The underside of a motor housing needs a removable floor that lets the speed controller's heat out. The controller weighs up to 100 g, carries up to 31 A and may lie on the floor, so the floor mustn't conduct.

Measured from the rotor's axis, x outward:
- The recess is 44 mm wide and runs from x = -59.5 to 53 mm. Its outer end is an arc of 34.5 mm radius, and its corners have 5.2 mm radii.
- It is 3.7 mm deep; 1.7 mm of that belongs to the screw heads.
- M3 threads lie at (-55.5, ±15) and (46.5, ±11).
- The room above the floor runs from x = -52 to 42 mm.

The aircraft has six, so 1,800 are needed a year. Each sees dust and spray.

A flat insulating piece with holes suits phenolic laminate, routed from sheet. The recess leaves 2 mm for the floor once the screw heads have their 1.7 mm, so 2 mm sheet is used as it comes.

The outline follows the recess with 0.15 mm of play all round, which lets the floor drop in by hand. Four 3.4 mm holes take the M3 screws.

For cooling, seven slots of 30 x 5 mm lie across the floor at 12 mm pitch, centred under the controller's room. Together they open about 10 cm². The bars between them are 7 mm wide, which is ample for a 100 g controller. The slots also let spray drain out, though they don't keep it from splashing in.

The model, in CadQuery:

```python
"""Pod floor."""

import math

import cadquery as cq

SHEET = 2  # the floor's thickness
M3_CLEAR = 3.4
WIDE_CORNER = 5.2
POD_REAR = -62
POD_SHOULDER = 46
POD_NOSE = 55
POD_W = 48
POD_WALL = 2
ROOM_X0 = -52
ROOM_X1 = 42
FLOOR_SLOTS, FLOOR_SLOT_PITCH, FLOOR_SLOT_L, FLOOR_SLOT_W = 7, 12, 30, 5
FLOOR_SCREWS = [(-55.5, 15), (-55.5, -15), (46.5, 11), (46.5, -11)]


def pod_plan(inset=0, rear=POD_REAR):
    """The pod from above: straight sides and an arched nose."""
    half, sag = POD_W / 2, POD_NOSE - POD_SHOULDER
    nose_r = (half**2 + sag**2) / (2 * sag)
    side = half - inset
    shoulder = POD_NOSE - nose_r + math.sqrt((nose_r - inset) ** 2 - side**2)
    return (
        cq.Workplane("XY")
        .moveTo(rear, -side)
        .lineTo(shoulder, -side)
        .threePointArc((POD_NOSE - inset, 0), (shoulder, side))
        .lineTo(rear, side)
        .close()
    )


play = 0.15

floor = (
    pod_plan(POD_WALL + play, POD_REAR + POD_WALL + 0.5 + play)
    .extrude(SHEET)
    .edges("|Z")
    .fillet(WIDE_CORNER - play)
    .faces(">Z")
    .workplane(origin=((ROOM_X0 + ROOM_X1) / 2, 0, SHEET))
    .rarray(FLOOR_SLOT_PITCH, 1, FLOOR_SLOTS, 1)
    .slot2D(FLOOR_SLOT_L, FLOOR_SLOT_W, 90)
    .cutThruAll()
    .faces(">Z")
    .workplane(origin=(0, 0, SHEET))
    .pushPoints(FLOOR_SCREWS)
    .hole(M3_CLEAR)
)

result = floor
```
